A wire spool of 270 mm diameter turns on a welding robot, and this part closes its rear side against fingers and carries a curved hood of smoked acrylic, 2 thick with an inner radius of 182, that is cemented on near its rim; the welder must still see how much wire is left. Measured from the spool's axis, seen from the front, it is held on the hub's fixed face by three M5 threads on a 108 circle at 30°, 150° and 270°, the hub's turning flange of 90 diameter runs in its middle, and a fixed wire post of 24 by 16 passes through it, centred 46.6 right and 159.2 up with its long side falling to the right at 50°. The hood weighs about 0.23 kg, and 200 sets are built a year.

Seeing the wire asks for a clear sheet, and cementing the hood asks for the hood's own material, so I take smoked acrylic, 4 thick, cut by laser. It stays flat and needs no tool. The laser leaves the cut edges under stress, and the hood's cement would craze them, so the disc is annealed for 2 hours at 80 °C and cooled slowly before the hood goes on.

The outside diameter is 368, flush with the hood's outer face, so the hood's curve stands on the disc with its full thickness. The hole in the middle is 94, which leaves the turning flange 2 all round. The post gets a window of 27 by 19, with 1.5 of play on each side, so the disc never rests on it. The window's corners are rounded to 4: acrylic cracks from sharp corners, and this one comes within 4.2 of the rim. The screw holes are 5.5, so the screws don't press on their edges.

The part in CadQuery (millimetres):

```python
"""Guard disc."""

import cadquery as cq

CLEARANCE = {3: 3.4, 4: 4.5, 5: 5.5, 6: 6.6, 8: 9, 10: 11, 12: 13.5, 16: 18}
GUARD_R = 182
GUARD_T = 2
DISC_T = 4
WINDING_R = 92
INLET_W = 24
INLET_T = 16
INLET_R = 1
INLET_PLAY = 1.5
INLET_UP, INLET_HEADING = 138, 40  # the inlet stands in the spool's middle plane, this far along the winding's tangent that rises at this angle
HUB_FLANGE_R = 45

inlet = (
    cq.Workplane("XY")
    .rect(INLET_W + 2 * INLET_PLAY, INLET_T + 2 * INLET_PLAY)
    .extrude(DISC_T)
    .edges("|Z")
    .fillet(INLET_R + 2 * INLET_PLAY)
    .translate((-WINDING_R, INLET_UP, 0))
    .rotate((0, 0, 0), (0, 0, 1), INLET_HEADING - 90)
)

disc = (
    cq.Workplane("XY")
    .circle(GUARD_R + GUARD_T)
    .circle(HUB_FLANGE_R + 2)
    .extrude(DISC_T)
    .cut(inlet)
    .faces(">Z")
    .workplane(origin=(0, 0, 0))
    .polarArray(108 / 2, 30, 360, 3)
    .hole(CLEARANCE[5])
)

result = disc
```
